If somebody opens the meter's case, an inspector has to see it. This piece goes on the right side of the case as the last step of assembly, after the electrical test, and must show damage when base and cover are parted.

Take the seam between the two as z=0, forward positive, and the middle of the case's height as y=0, in mm. The side is smooth and slopes away from the seam by 0.5° both ways. Two snap tabs of the cover lie flush in the base at y=±14, each 10 wide, from the seam back to z=-10; nobody should reach them without leaving a trace. The side is free from z=-25 to 10 and for y=±38.

Another device may stand directly against this side, so every tenth of a millimetre counts. Air from -25 to +55 °C. One for each of 200,000 meters a year.

A self-adhesive film bridges the seam with the least thickness: tamper-evident PET, 0.1 thick with its adhesive, cut on a steel-rule die. It still adds that 0.1 to the width of the case.

It is 25.5 x 42.5. Placed with its centre at z = -7.2, it reaches 5.5 onto the cover and about 20 onto the base, so both halves hold it. It covers both tabs whole, with 2.2 to spare beyond their outer edges and 10 behind their ends. To pry out either tab, or to part the seam on this side, one has to lift or cut the film. Plain PET of this thickness is tough: it can be peeled off whole and stuck back, and may show nothing. The tamper-evident film leaves a lasting pattern on the case and in itself when lifted. So it can't be shifted once it sticks, and has to be placed right the first time.

The corners have a 2 mm radius, so that they do not catch and peel when a neighbouring device slides past. How clearly the film shows careful lifting is to be tested.

CAD program (build123d, mm):

```python
"""Label, flat, with the centre of its adhesive face at the origin: x runs to the back of the case, y up, z out from its side."""

from build123d import *

LABEL_W = 25.5
LABEL_H = 42.5
LABEL_R = 2
LABEL_T = 0.1  # tamper-evident PET with its adhesive

with BuildPart() as label:
    with BuildSketch():
        RectangleRounded(LABEL_W, LABEL_H, LABEL_R)
    extrude(amount=LABEL_T)

result = label.part
```
